This block is the moving knuckle of a robot's wrist. Origin: where the two axes cross, x forward along the tool axis, y left along the bend axis.

It swings ±120° about y in a fork whose faces lie at y = ±34. The fork's rear wall is a round of R38 about a line 84 mm behind the origin; its flanks lean back 30° from vertical.

A reducer drives it from the right: face at y = −29, spigot Ø56, twelve M6 threads on Ø46, the first 15° from x. A pivot with the same spigot meets it at y = 29 and will be drilled to suit you. In front sits a second reducer: face at x = 40, spigot Ø48 x 3, flange Ø63, twelve M3 clearance holes on Ø57, the first 15° from y.

Two greased mitre gears of Ø32.1 mesh at the origin, one entering along y from the left, one along x from the front. With both axes at zero, a drilled mark on top of the fork's right cheek stands at x = 0, and one on the left of the tool flange at z = 0; each needs a partner on the block. Peak torque is 100 N m about y and 32 N m about x. We need 40 a year.

Three accurate seats at right angles and 40 pieces a year point to milling from a block of 6061-T6, which also keeps the wrist light.

The body is 64 mm wide, which leaves 2 mm to each fork face. Its back is a round of R42, and the front is a 64 mm square nose that carries the Ø63 reducer. Each side has a Ø56 recess, 3 mm deep, so both seats lie at y = ±29.

A Ø34 bore from the left and a Ø33.5 bore from the front meet in one room for the gears. The front bore would cut some of the twelve screw positions, so six that miss it are used, as Ø6.6 holes right through. Long M6 screws then clamp pivot, block and reducer together. By friction they hold about 6 × 14 kN × 0.15 × 0.023 m = 290 N m, against 100.

The thinnest wall, between a screw hole and the front bore, is about 2 mm. Drilled marks show the zero of both axes.

CAD program (CadQuery, mm):

```python
"""Tilt housing. It is clamped between the output of the right-hand reducer (R5) and the pivot, and carries the front reducer (R6)."""

import math

import cadquery as cq

MARK_D, MARK_DEPTH = 3.5, 3  # each mark lines up with one on the neighbouring part at that axis's zero
METRIC = {3: (0.5, 3.4, 5.5, 2.5), 4: (0.7, 4.5, 7, 3), 5: (0.8, 5.5, 8.5, 4), 6: (1, 6.6, 10, 5), 8: (1.25, 9, 13, 6), 10: (1.5, 11, 16, 8), 12: (1.75, 13.5, 18, 10), 16: (2, 17.5, 24, 14)}
TILT_W = 64
TILT_R = 42
TILT_NOSE = 40
TILT_RECESS = 3
TILT_BORE = 34
TILT_CIRCLE = 46
TILT_SEAT = TILT_W / 2 - TILT_RECESS
R5 = dict(flange=80, flange_z=(42, 55), body=62, back=67, output=56, face=TILT_SEAT, case_circle=71, case_screw=4, ratio=33)
R6 = dict(flange=63, flange_z=(TILT_NOSE, 68), pilot=48, output=50, face=74, recess=30, case_circle=57, case_screw=3, output_circle=42, ratio=35)


def ring(circle, count, start=0.0):
    """Points on a bolt circle."""
    angles = [math.radians(start + 360 * k / count) for k in range(count)]
    return [(circle / 2 * math.cos(a), circle / 2 * math.sin(a)) for a in angles]


def seat(plane, face, d, depth, lead=0.5):
    """A bore with its lead-in chamfer, turned about the plane's y axis."""
    return (
        cq.Workplane(plane)
        .polyline([(0, face), (d / 2 + lead, face), (d / 2, face - lead), (d / 2, face - depth), (0, face - depth)])
        .close()
        .revolve(360, (0, 0), (0, 1))
    )


TILT_SCREWS = [(x, z) for x, z in ring(TILT_CIRCLE, 12, 15) if -20 < x < 10]
R6_CASE_SCREWS = ring(R6["case_circle"], 12, 15)

# the round body runs into the square nose
corner_x = math.sqrt(TILT_R**2 - (TILT_W / 2) ** 2)
housing = (
    cq.Workplane("XZ", origin=(0, TILT_W / 2, 0))
    .moveTo(TILT_NOSE, -TILT_W / 2)
    .lineTo(TILT_NOSE, TILT_W / 2)
    .lineTo(corner_x, TILT_W / 2)
    .threePointArc((-TILT_R, 0), (corner_x, -TILT_W / 2))
    .close()
    .extrude(TILT_W)
    .edges("|Y")
    .edges("<X")
    .fillet(14)
)

# output seats on both sides, the bore and the screws
side_seat = seat("XY", TILT_W / 2, R5["output"], TILT_RECESS)
side = cq.Workplane("XZ", origin=(0, TILT_SEAT, 0))
housing = (
    housing.cut(side_seat)
    .cut(side_seat.mirror("XZ"))
    .cut(side.circle(TILT_BORE / 2).extrude(TILT_SEAT + TILT_BORE / 2 + 1))
    .cut(side.pushPoints(TILT_SCREWS).circle(METRIC[6][1] / 2).extrude(2 * TILT_SEAT))
)

# front reducer's pilot, bore and case screws
nose = cq.Workplane("YZ", origin=(TILT_NOSE, 0, 0))
housing = (
    housing.cut(seat("YX", TILT_NOSE, R6["pilot"], TILT_RECESS + 0.5))
    .cut(nose.circle((TILT_BORE - 0.5) / 2).extrude(-(TILT_NOSE - 2)))
    .cut(nose.pushPoints(R6_CASE_SCREWS).circle(R6["case_screw"] / 2).extrude(-10))
)

# zero marks
top_mark = cq.Workplane("XY", origin=(0, 5 - TILT_W / 2, TILT_R - MARK_DEPTH)).circle(MARK_D / 2).extrude(MARK_DEPTH + 1)
side_mark = cq.Workplane("XZ", origin=(TILT_NOSE - 6, TILT_W / 2 + 1, 0)).circle(MARK_D / 2).extrude(MARK_DEPTH + 1)

result = housing.cut(top_mark).cut(side_mark)
```
